A linear actuator lifts the solar deck of a rover. One and the same part should hold its eye at both ends: below on a frame tube, above on a deck rib.

- Each tube offers a flat side with two M5 screws coming through, 28 mm apart on its centre line. The rib's side is 20 mm high.
- The pin's axis is 30 mm from that line, midway between the screws and square to the tube's side.
- The eye is 15.7 mm wide with an 8 mm bore. Its pin is a shoulder screw, 8 × 20 mm, with 11 mm of M6 thread.
- Below, the eye stands over the tube, on the side of the part that touches it. Above, it is on the side away from the rib.
- The actuator pushes 500 N and can be made to hold 1000 N.
- Two a year.

The eye is on the tube's side at one end and on the far side at the other. I make one plate and turn it over: the M5 holes are tapped right through, so the screws can enter from either face.

The thickness of 15 mm comes from the pin. Its shoulder sinks 4 mm into an 8 mm seat, which takes the shear, and the remaining 11 mm holds the whole M6 thread. The other 16 mm of shoulder carries the eye.

The eye's middle is 15.5 mm from the plate's middle. At 1000 N, with about 17 mm of metal beside the seat, that is 1000 × 15.5 / (16.8 × 15² / 6) = 25 MPa in 6061-T6. The foot is 44 mm wide for the two screws, and the flanks taper to the pin. It is milled and tapped on a carrier, with 6 mm corners.

CAD program (FreeCAD, mm):

```python
"""Actuator lug. One at each end of the deck's actuator; the pin's shoulder stands in a seat, which takes its shear.

The origin lies on the pin's axis, in the face toward the eye; the line of the two M5 screws is at y = -30.
"""

import FreeCAD as App
import Part
from FreeCAD import Vector

EYE_PIN = 8
ACTUATOR_LUG_T, ACTUATOR_LUG_R, ACTUATOR_LUG_REACH, ACTUATOR_BOLT_Y, ACTUATOR_SEAT = 15, 10, 30, 14, 4


def tapped_through(x, y, size):
    return Part.makeCylinder(size / 2, ACTUATOR_LUG_T + 2, Vector(x, y, -ACTUATOR_LUG_T - 1))


ACTUATOR_BOLTS = [(way * ACTUATOR_BOLT_Y, -ACTUATOR_LUG_REACH) for way in (-1, 1)]
ACTUATOR_LUG_HOLES = [tapped_through(x, y, 5) for x, y in ACTUATOR_BOLTS] + [tapped_through(0, 0, 6)]

half, edge = ACTUATOR_BOLT_Y + 8, ACTUATOR_LUG_REACH + 8
flank = [(half, -edge), (half, 8 - ACTUATOR_LUG_REACH), (ACTUATOR_LUG_R - 2, ACTUATOR_LUG_R)]
plan = [Vector(x, y, 0) for x, y in flank + [(-x, y) for x, y in flank[::-1]]]
lug = Part.Face(Part.makePolygon(plan + plan[:1])).extrude(Vector(0, 0, -ACTUATOR_LUG_T))
lug = lug.makeFillet(6, [e for e in lug.Edges if e.BoundBox.ZLength > ACTUATOR_LUG_T / 2])
seat = Part.makeCylinder(EYE_PIN / 2, ACTUATOR_SEAT, Vector(0, 0, -ACTUATOR_SEAT))
for cutter in ACTUATOR_LUG_HOLES + [seat]:
    lug = lug.cut(cutter)

result = lug
Part.show(result)
```
